Three spring leaves of a telephone switch are clamped one above the other on a metal plate. Spacers keep them apart, both electrically and at the right distance.

- The leaves' clamped ends are 44.4 × 12 mm. Two insulating tubes, 5 mm outside, pass through everything at 32.4 mm centres, 6 mm from each end, with M3 screws inside.
- Clear distance between leaves: 4 mm in the first gap and 2 mm in the second. The contacts' travel depends on both.
- The outermost leaf must also be insulated from a metal clamping bar of the same outline. The innermost needs no spacer beneath it: a separate 3 mm base of phenolic laminate insulates it from the plate.
- Up to about 100 V between leaves, in a dry and dusty hut.
- Stack screws stay tight for years, so the spacers mustn't creep noticeably.
- 1,000 switches a year, with no moulding tools.

One thickness can serve every place. At 2 mm, a single piece fills the second gap, two fill the first and a fourth lies under the clamping bar. That makes 4,000 identical pieces a year and no chance of mixing them up.

Phenolic laminate insulates well and creeps far less under a screw than a soft plastic. The sheet is faced to thickness first, because its thickness sets the contact gaps, and is then cut to shape and drilled, so no mould is needed.

The outline follows the leaves at 44.4 × 12 mm, with 2 mm corners, and supports them right up to their free fingers. The two holes are 5.2 mm, an easy fit over the 5 mm tubes, and leave 3.4 mm of material at the sides.

CAD program (OpenSCAD, mm):

```openscad
// Insulator.

$fn = 96;

CORNER_R = 2;
MODULE = 0.6;
GEAR_TEETH = 90;
PINION_TEETH = 18;
CENTRES = MODULE * (GEAR_TEETH + PINION_TEETH) / 2;
STACK_W = 12;
TUBE_HOLE = 5.2;
INSULATOR_T = 2;
thickness = INSULATOR_T;
hole = TUBE_HOLE;

linear_extrude(thickness)
    difference() {
        translate([-CENTRES / 2, 0])
            offset(r = CORNER_R)
                square([CENTRES + STACK_W - 2 * CORNER_R, STACK_W - 2 * CORNER_R], center = true);
        for (x = [0, -CENTRES])
            translate([x, 0])
                circle(d = hole);
    }
```
